- This wheel carries a slope mower on the inside of its rubber track. The same wheel serves as road wheel and idler.
- Datum: the axle's centreline and the wheel's middle plane. The track's inner face is 75 mm from the axle.
- The track has 18 mm wide drive holes along its middle. Guide horns stand on both sides, 20 mm high, their inner faces about 42 mm apart at the root.
- Two sealed bearings, 20 x 47 x 14 mm, have a 28 mm spacer between their inner rings. The spacer's middle collar is 40.5 mm across.
- The frame plates are 104 mm apart.
- Radial load: up to 1,650 N as a road wheel, if one carries a whole side; up to 3,100 N as the idler, reversing at peak torque. Top speed 5 km/h.
- Wet grit and stones.
- Needed: 3,000 a year.

Grit between wheel and track wears the tread, so I want a hard-wearing solid wheel. Cast iron suits that, and 3,000 a year pays for a pattern. The wheel weighs about 2.4 kg; turned from a solid disc it would start at 7 kg.

The tread is 150 mm across and 36 mm wide. It bridges the 18 mm holes with 9 mm on each side and clears the horns by nearly 3 mm. A 10 mm web joins it to a 56 mm wide hub, which is two bearings plus their spacer.

The hub is cast round a core. Its 47 mm seats are turned slightly under size for a press fit. Between them a 41 mm bore leaves a shoulder for each outer ring and room for the spacer's collar. Only hub, seats and tread are machined; the web stays as cast, with 4 mm fillets.

CAD program (build123d, mm):

```python
"""Wheel."""

from build123d import *

WHEEL_R, RIM_W, HUB_W, HUB_R, WEB = 75, 36, 56, 30, 10
RIM_T = 8
HUB_STEP = 9
HUB_BORE = 41
WHEEL_BEARING = (20, 28.6, 47, 14)
BEARING_GRIP = 0.01


def wheel_profile():
    """One half of the wheel's outside, from the hub's face to the tread."""
    return [(HUB_R, HUB_W / 2), (HUB_R, HUB_W / 2 - HUB_STEP), (HUB_R + 3, HUB_W / 2 - HUB_STEP), (HUB_R + 3.5, WEB / 2),
            (WHEEL_R - RIM_T - 1, WEB / 2), (WHEEL_R - RIM_T, RIM_W / 2), (WHEEL_R, RIM_W / 2)]


seat, width = WHEEL_BEARING[2] / 2 - BEARING_GRIP, WHEEL_BEARING[3]
half = [(HUB_BORE / 2, HUB_W / 2 - width), (seat, HUB_W / 2 - width), (seat, HUB_W / 2 - 0.5), (seat + 0.5, HUB_W / 2), *wheel_profile()]
with BuildPart() as wheel:
    with BuildSketch(Plane.XZ) as profile:
        Polygon(*[(r, -z) for r, z in half], *half[::-1], align=None)
        fillet([v for v in profile.vertices() if abs(abs(v.Y) - WEB / 2) < 0.01], 4)
    revolve(axis=Axis.Z)

result = wheel.part
```
